Design the gear on the output shaft that turns a positioner's table; 80 a year.

It drives a bought slewing ring: 90 outer teeth of module 5, 20 degrees, profile shift −0.3, teeth 45 mm wide. The reducer's shaft turns at 7.8 rpm, and the table should reach 1.3 rpm. The gearmotor's position can follow your centre distance.

The shaft is 30 mm in diameter with an 8 × 7 × 40 key, and its seat is 49 mm long from the shoulder. The ring's teeth lie from 2.5 to 47.5 mm above that shoulder. A screw and washer on the shaft's end clamp your part. At assembly it passes, already on the shaft, through a 95 mm bore.

Torque is 167 Nm in work and 242 Nm at most, in both directions, with grease and some grinding dust.

7.8 to 1.3 rpm is 6:1, so the gear has 15 teeth. Unshifted, so few teeth would be undercut. A shift of +0.3 prevents that and cancels the ring's −0.3, so the centres stay at the standard 262.5 mm. The tips then measure 88 mm and pass the 95 mm bore; 17 teeth with the same shift would measure 98.

At 242 Nm the teeth carry 242 / 0.0375 = 6.5 kN. They turn slowly and wear more than they tire, so I hob them in 42CrMo4 and harden them, with 1.9 mm fillets at the roots. They are thinned by 0.2 mm for backlash.

The width is 50 mm. It covers the ring's teeth by 2.5 mm at each end, and stands 1 mm past the shaft, so the washer clamps the gear and not the shaft. The keyway reaches 18.3 mm from the axis and leaves 14 mm of steel under the roots.

CAD program (CadQuery, mm):

```python
"""Pinion."""

from math import acos, cos, degrees, hypot, pi, radians, sin, tan
import cadquery as cq

LEAD_IN = 1
MODULE = 5
PINION_TEETH = 15
SHIFT = 0.3
BACKLASH = 0.2
ROOT_R = 1.9
PINION_W = 50
SHAFT_D = 30
KEY_W = 8
KEYWAY_TO = 18.3
KEYWAY_R = 0.5


def polar(r, angle):
    return (r * cos(radians(angle)), r * sin(radians(angle)))


def gear_outline(teeth, shift):
    """Involute teeth, 20 deg, the first on +X."""
    pitch_r = MODULE * teeth / 2
    base_r, tip_r, root_r = pitch_r * cos(radians(20)), pitch_r + MODULE * (1 + shift), pitch_r - MODULE * (1.25 - shift)
    thickness = MODULE * (pi / 2 + 2 * shift * tan(radians(20))) - BACKLASH

    def half(r):
        pressure = acos(min(base_r / r, 1))
        return degrees(thickness / (2 * pitch_r) + tan(radians(20)) - radians(20) - tan(pressure) + pressure)

    start_r = max(base_r, root_r)
    radii = [start_r + (tip_r - start_r) * (i / 5) ** 1.5 for i in range(6)]
    outline = cq.Workplane("XY").moveTo(*polar(root_r, -half(root_r)))
    for angle in (360 * i / teeth for i in range(teeth)):
        rising = [polar(r, angle - half(r)) for r in radii]
        falling = [polar(r, angle + half(r)) for r in reversed(radii)]
        if root_r < start_r:
            outline = outline.lineTo(*rising[0])
        outline = (
            outline.spline(rising[1:], includeCurrent=True)
            .threePointArc(polar(tip_r, angle), falling[0])
            .spline(falling[1:], includeCurrent=True)
        )
        if root_r < start_r:
            outline = outline.lineTo(*polar(root_r, angle + half(root_r)))
        outline = outline.threePointArc(
            polar(root_r, angle + 180 / teeth),
            polar(root_r, angle + 360 / teeth - half(root_r)),
        )
    return outline.close()


def seat(d, z0, z1):
    """The room of a bored seat with a lead-in at both ends."""
    points = [(0, z0), (d + 2 * LEAD_IN, z0), (d, z0 + LEAD_IN), (d, z1 - LEAD_IN), (d + 2 * LEAD_IN, z1), (0, z1)]
    return (
        cq.Workplane("XZ")
        .polyline([(diameter / 2, z) for diameter, z in points])
        .close()
        .revolve(360, (0, 0, 0), (0, 1, 0))
    )


keyway = (
    cq.Workplane("XY")
    .box(KEYWAY_TO, KEY_W, PINION_W, centered=(False, True, False))
    .edges("|Z")
    .fillet(KEYWAY_R)
)

pinion = gear_outline(PINION_TEETH, SHIFT).extrude(PINION_W)
# the two innermost upright edges of each tooth
roots = pinion.edges("|Z").sort(lambda e: hypot(e.Center().x, e.Center().y))[: 2 * PINION_TEETH]
pinion = roots.fillet(ROOT_R).cut(seat(SHAFT_D, 0, PINION_W)).cut(keyway)

result = pinion
```
